The shaft of a knee punch joins the handle to the jaw and guides a pull rod between them. Distances run along the shaft from the floor of the handle's socket.

- Handle: socket 4.05 mm in diameter and 6 mm deep.
- Direction: straight ahead, then 33° to the left. The two straight axes cross 80.5 mm from the socket floor.
- Jaw: its rear face is 31 mm past the crossing, 4.0 mm outside, with a 3.2 mm bore.
- Rod: 2.5 mm round, sliding 1.46 mm and flexing in the bend. Its pull puts up to 900 N of compression in the shaft.
- Prying: 10 N sideways, square to the plane of the bend, 17 mm past the jaw's rear face, with no set.
- Nothing over 4.5 mm across may enter the joint.
- Saline and steam at 134 °C; 2,000 a year.

Prying sizes the tube. Where it leaves the socket, 10 N × 115 mm = 1,150 N mm. At 4.0 mm outside and 2.6 mm inside the section modulus is 5.2 mm³, so the stress is about 220 MPa, far below the yield of hardened 420 stainless. The rod's 900 N adds about 125 MPa over 7.3 mm² of wall.

The 2.6 mm bore leaves the rod 0.05 mm a side. A 0.7 mm wall and a bend radius of 40 mm, ten diameters, let the tube be bent soft in a form tool without flattening. Both ends stay straight, for the socket and the jaw.

In front, a spigot 2 mm long is milled to 3.15 mm. It centres the jaw, and the full-width shoulder behind it takes the thrust. Tube and jaw are the same diameter, so the outside runs on without a step. Both seams are laser welded before hardening.

The model, in FreeCAD:

```python
"""Shaft tube. The origin is the handle's pivot, 14.5 mm behind the socket floor; x runs straight ahead, z to the right."""

import math

import FreeCAD as App
import Part
from FreeCAD import Vector

NOSE_END = 20.5
SOCKET_DEPTH = 6
TUBE_D, CORNER, BEND, BEND_R, FRONT_LEG = 4, 95, 33, 40, 31
BORE, JAW_BORE, SPIGOT_L, SLIP = 2.6, 3.2, 2, 0.05  # precision tube, seated at both ends
SPIGOT_D = JAW_BORE - SLIP
TUBE_FROM = NOSE_END - SOCKET_DEPTH

DX, DZ = math.cos(math.radians(BEND)), -math.sin(math.radians(BEND))
TIP = Vector(CORNER + FRONT_LEG * DX, 0, FRONT_LEG * DZ)
BEND_LEG = BEND_R * math.tan(math.radians(BEND / 2))  # corner to tangent point

start = Vector(TUBE_FROM, 0, 0)
bend_start = Vector(CORNER - BEND_LEG, 0, 0)
bend_mid = bend_start + Vector(
    BEND_R * math.sin(math.radians(BEND / 2)),
    0,
    BEND_R * (math.cos(math.radians(BEND / 2)) - 1),
)
bend_end = Vector(CORNER + BEND_LEG * DX, 0, BEND_LEG * DZ)
end = Vector(CORNER + (FRONT_LEG + SPIGOT_L) * DX, 0, (FRONT_LEG + SPIGOT_L) * DZ)

path = Part.Wire([
    Part.LineSegment(start, bend_start).toShape(),
    Part.Arc(bend_start, bend_mid, bend_end).toShape(),
    Part.LineSegment(bend_end, end).toShape(),
])


def rod(diameter):
    profile = Part.Wire(Part.makeCircle(diameter / 2, start, Vector(1, 0, 0)))
    return path.makePipeShell([profile], True, False)


tube = rod(TUBE_D).cut(rod(BORE))

ahead = Vector(DX, 0, DZ)
spigot_relief = Part.makeCylinder(TUBE_D, TUBE_D, TIP, ahead).cut(
    Part.makeCylinder(SPIGOT_D / 2, TUBE_D, TIP, ahead)
)

result = tube.cut(spigot_relief)
Part.show(result)
```
